400 a year, two to a machine: the moving half of the hinge on a vacuum chamber's cast aluminium lid. The lid weighs about 14 kg with its fittings (estimate) and opens 40°.

Datum: the pin's axis, with the lid shut.

- **Lid:** its upright rear wall is machined flat and lies 12 mm in front of the axis. The rim is 18 mm below the axis.
- **Bushes:** two flanged bronze bushes for the 10 mm pin, pressed in from the ends. Each is 16 mm outside and 15 mm long, including a flange 22 mm across and 3 mm thick.
- **Fixed clevis:** 42.6 mm between its cheeks; its foot lies 14 mm below the axis.
- **Load:** up to 345 N in any direction square to the pin, from a lid cylinder at 7 bar.

The lid has to lie flat on its seal under vacuum, so the fitter must be able to set the hinge to the lid and not the other way round.

Each lug is milled from 6061-T6 bar and anodised. One through bore of 16 mm takes both bushes, so they line up by themselves; a 0.5 mm chamfer at each end starts them.

- **Width:** 36 mm. With two 3 mm flanges that makes 42 mm, 0.6 mm less than the clevis.
- **Knuckle:** 12 mm radius. It leaves 4 mm of wall round the bushes and 2 mm over the clevis's foot.
- **Plate:** 12 mm thick, flat on the lid's wall, and rising 36 mm above the axis. The screws thus sit clear of the knuckle, where a key can reach them.
- **Screws:** two M6, 26 mm above the axis. If the pin pulls straight back, the lug tips on its top edge and they take 345 x 36 / 10 = 1.24 kN, or 0.62 kN each.
- **Setting:** the holes are 6.6 mm. The fitter draws the lid flat with vacuum, then tightens the screws, so the hinge doesn't hold the lid off its seal.

CAD program (CadQuery, mm):

```python
"""Hinge lug. The sleeve on the lid's rear wall, about its pin."""

import math
import cadquery as cq

CLEAR = {3: 3.4, 4: 4.5, 5: 5.5, 6: 6.6, 8: 9, 10: 11}  # ISO 273
SEAT_MOUTH, ROOT_R = 0.5, 3  # lead-in of a bush's seat; fillet in the corner of a milled angle
KNUCKLE_R = 12
BUSH_D = 16
LUG_W, LUG_H = 36, 36
LUG_SCREWS = [(-10, 26), (10, 26)]  # across, above the pin

ARC_MID = KNUCKLE_R * math.sqrt(0.5)

lug = (
    cq.Workplane("YZ")
    .moveTo(KNUCKLE_R, 0)
    .threePointArc((ARC_MID, -ARC_MID), (0, -KNUCKLE_R))
    .lineTo(-KNUCKLE_R, -KNUCKLE_R)
    .lineTo(-KNUCKLE_R, LUG_H)
    .lineTo(0, LUG_H)
    .lineTo(0, KNUCKLE_R)
    .lineTo(KNUCKLE_R, KNUCKLE_R)
    .close()
    .extrude(LUG_W / 2, both=True)
)
lug = lug.edges(cq.selectors.NearestToPointSelector((0, 0, KNUCKLE_R))).fillet(ROOT_R)

lug = lug.cut(cq.Workplane("YZ").circle(BUSH_D / 2).extrude(LUG_W / 2, both=True))
lug = (
    lug.edges("%CIRCLE")
    .filter(lambda edge: math.isclose(edge.radius(), BUSH_D / 2))
    .chamfer(SEAT_MOUTH)
)

screws = cq.Workplane("XZ").pushPoints(LUG_SCREWS).circle(CLEAR[6] / 2).extrude(KNUCKLE_R)
result = lug.cut(screws)
```
